- Needed: a former for the coil of a latching relay, 200,000 a year.
- Winding: 1,350 turns of 0.15 mm enamelled wire, pulsed at 12 V.
- Datum: centre of the coil, x along its axis.
- Core: 4 mm round steel, pushed in after winding. Steel yokes close against both ends of the former at x = ±12.5.
- Connection: two 0.8 mm brass pins at x = ±11.3, in line with the axis and pointing along -z. They pass through a circuit board at z = -9.4 to -11. The wire ends are wrapped on them and soldered.
- Room: a case wall lies 5.3 mm from the axis on one side.
- Flame-retardant insulation between winding and steel.

The former has to insulate, stay thin and hold two pins, so it is moulded in flame-retardant, glass-filled PBT round the pins.

Between the yokes there are 25 mm. Two cheeks of 2.4 mm leave 20.2 mm for wire. The tube is 6 mm outside, and the winding may grow to 10.2 mm, which gives 2.1 x 20.2 = 42 mm². The turns hold 24 mm² of copper, a fill of 0.56, which a winding machine can lay.

The bore is 4.2 mm at the middle and widens by draft toward both ends, because two mould slides meet there. The tube's wall is 0.9 mm at the middle and 0.8 mm beside the cheeks.

The cheeks are 10.5 mm square, just above the winding and inside the case wall. Each grips its pin over 2.5 mm, which stops about 0.5 mm short of the bore, so the pin can't touch the core.

CAD program (OpenSCAD, mm):

```openscad
// Bobbin.

$fn = 96;

DRAFT = 0.5;
PLAY = 0.2;
SLOPE = tan(DRAFT);
COIL_L = 20.2;
TUBE_D = 6;
CHEEK_T = 2.4;
CHEEK_W = 10.5;
CORE_D = 4;
PIN_D = 0.8;
PIN_GRIP = 2.5;
BOBBIN_HALF = COIL_L / 2 + CHEEK_T;
eps = 0.01;

// Moulded block, w x l at z = 0, narrowing upward by the mould's draft.
module rib(w, l, height) {
    inset = 2 * height * SLOPE;
    linear_extrude(height, scale = [(w - inset) / w, (l - inset) / l])
        square([w, l], center = true);
}

// Two drafted halves that meet in the middle.
module bobbin_bore() {
    r = (CORE_D + PLAY) / 2;
    h = BOBBIN_HALF + 1;
    rotate([0, 90, 0])
        rotate_extrude()
            polygon([[0, -h], [r + h * SLOPE, -h], [r, 0], [r + h * SLOPE, h], [0, h]]);
}

cheeks = [for (s = [-1, 1]) s * (BOBBIN_HALF - CHEEK_T / 2)];

module bobbin() {
    difference() {
        union() {
            rotate([0, 90, 0])
                cylinder(d = TUBE_D, h = COIL_L + CHEEK_T, center = true);
            for (x = cheeks, side = [0, 1])
                translate([x, 0, 0])
                    mirror([0, 0, side])
                        rib(CHEEK_T, CHEEK_W, CHEEK_W / 2);
        }
        bobbin_bore();
        for (x = cheeks)
            translate([x, 0, -CHEEK_W / 2 - eps])
                cylinder(d = PIN_D, h = PIN_GRIP + eps);
    }
}

bobbin();
```
